- The cage is the nose of a relief cartridge: it guides the main poppet and leads 114 L/min from its end to the manifold's side port.
- Datum: its upper face, under the pilot seat's flange. Depths run down.
- Manifold: 15.87 bore from 23 to 34, with a 20 degree lead-in above; sealed by a 12.42 × 1.78 O-ring and 1.25 back-up ring. Side port between 13.5 and 23.
- Body: M17 × 1 from 4 to 13.5, 16 bore above. Tightened to 24 Nm.
- Pilot seat: 12.02 plug, 5.5 long, pressed in.
- Main poppet: 11.985 diameter, 45 degree cone sealing on a 10.5 edge at 24.2. Its slipper ring lies at 15.7 to 17.1 when shut; lift 4.
- Pilot oil, 2.4 L/min, drains down outside the cage to the side port.
- 289 bar; 10,000 a year.

The poppet hammers on the seat and slides in the bore, so both must be hard, while the thread should stay tough. That points to 16MnCr5, turned and case-hardened inside only.

- The 10.5 bore ends in the sealing edge. Six 4 mm holes give 75 mm², or 25 m/s at 114 L/min.
- A 13 mm gallery behind the seat feeds the holes and lets the hone run out of the 12 mm guide.
- The belt round the holes starts 22.3 down, with a 20 degree underside, so it clears the manifold's lead-in by over 0.7 along the axis.
- The nose groove is 13.3 diameter: 1.285 of room squeezes the 1.78 cord by 28%.
- Four flutes carry pilot oil past thread and centring band, about 6 mm² in all. They leave a 1.3 wall: 28.9 × 12 / (2 × 1.3) = 133 MPa.
- The 15.97 band is ground true to the guide.

The part in CadQuery (millimetres):

```python
"""Cage. Z runs up from the nose end; the brief's datum, the upper face, is at Z = 30.5."""

import math

import cadquery as cq

NOSE_D, NOSE_BORE_FROM, CAVITY_LEAD = 15.82, 24, 20  # in the cavity's 15.87 bore, which starts 24 under the body's shoulder, below a 20 degree lead-in
SHOULDER = 31.5  # the body's, which rests on the manifold: height above the nose end
EDGE = 0.3
NOSE_GROOVE_D = 13.3
NOSE_GROOVE_W = 3.6
CAGE_L = 30.5
NOSE_LIP, NOSE_LEAD = 1.2, 0.6  # under the seal
BELT_FROM = SHOULDER - NOSE_BORE_FROM + 0.7
BELT_D, BELT_TO = 17, 11
WAIST_D, WAIST_FROM, WAIST_TO = 16.2, 11.8, 15
PORT_D = 4
PORT_Z = 9.5
PORTS = 6
SLEEVE_D = 14.8  # necks of the cage: pilot oil drains round them
CAGE_THREAD_D = 17
CAGE_THREAD_FROM = 17.5
CAGE_THREAD_TO = 25.5
CENTRING_D, CENTRING_FROM = 15.97, 27.2  # ground band that centres the cage in the body's bore
FLUTES, FLUTE_D, FLUTE_ROOT_D, FLUTE_TURN = 4, 5, 14.6, 45  # lead pilot oil past band and thread
INLET_D, SEAT_Z, SEAT_SLOPE = 10.5, 6.3, 30
GALLERY_D, GALLERY_TO, GALLERY_SLOPE = 13, 10.8, 70
GUIDE_D, GUIDE_LEAD_D, GUIDE_LEAD_L = 12, 12.7, 1  # with a lead-in for the slipper ring
FLUTE_R = (FLUTE_ROOT_D + FLUTE_D) / 2


def rise(d0, d1, angle=45):
    """Height of a cone between two diameters, its angle taken from the flat."""
    return abs(d1 - d0) / 2 * math.tan(math.radians(angle))


THREAD_RISE = rise(SLEEVE_D, CAGE_THREAD_D)
CAGE_NOSE = [(NOSE_D - NOSE_LEAD, 0), (NOSE_D, NOSE_LEAD),
             (NOSE_D, NOSE_LIP), (NOSE_GROOVE_D, NOSE_LIP),
             (NOSE_GROOVE_D, NOSE_LIP + NOSE_GROOVE_W), (NOSE_D, NOSE_LIP + NOSE_GROOVE_W),
             (NOSE_D, BELT_FROM), (BELT_D, BELT_FROM + rise(NOSE_D, BELT_D, 90 - CAVITY_LEAD))]
CAGE_SHANK = [(BELT_D, BELT_TO), (WAIST_D, WAIST_FROM), (WAIST_D, WAIST_TO), (SLEEVE_D, WAIST_TO + rise(SLEEVE_D, WAIST_D)),
              (SLEEVE_D, CAGE_THREAD_FROM), (CAGE_THREAD_D, CAGE_THREAD_FROM + THREAD_RISE),
              (CAGE_THREAD_D, CAGE_THREAD_TO - THREAD_RISE), (SLEEVE_D, CAGE_THREAD_TO),
              (SLEEVE_D, CENTRING_FROM - rise(SLEEVE_D, CENTRING_D)), (CENTRING_D, CENTRING_FROM),
              (CENTRING_D, CAGE_L - EDGE), (CENTRING_D - 2 * EDGE, CAGE_L)]
CAGE_INSIDE = [(INLET_D + 2 * EDGE, 0), (INLET_D, EDGE), (INLET_D, SEAT_Z),
               (GALLERY_D, SEAT_Z + rise(INLET_D, GALLERY_D, SEAT_SLOPE)), (GALLERY_D, GALLERY_TO),
               (GUIDE_D, GALLERY_TO + rise(GUIDE_D, GALLERY_D, GALLERY_SLOPE)),
               (GUIDE_D, CAGE_L - GUIDE_LEAD_L), (GUIDE_LEAD_D, CAGE_L)]

section = [(d / 2, z) for d, z in CAGE_NOSE + CAGE_SHANK + CAGE_INSIDE[::-1]]
cage = cq.Workplane("XZ").polyline(section).close().revolve(360, (0, 0), (0, 1))

port = cq.Workplane("YZ", origin=(0, 0, PORT_Z)).circle(PORT_D / 2).extrude(BELT_D)
for i in range(PORTS):
    cage = cage.cut(port.rotate((0, 0, 0), (0, 0, 1), i * 360 / PORTS))

flutes = (
    cq.Workplane("XY", origin=(0, 0, CAGE_THREAD_FROM))
    .polarArray(FLUTE_R, FLUTE_TURN, 360, FLUTES)
    .circle(FLUTE_D / 2)
    .extrude(CAGE_L)
)
cage = cage.cut(flutes)

result = cage
```
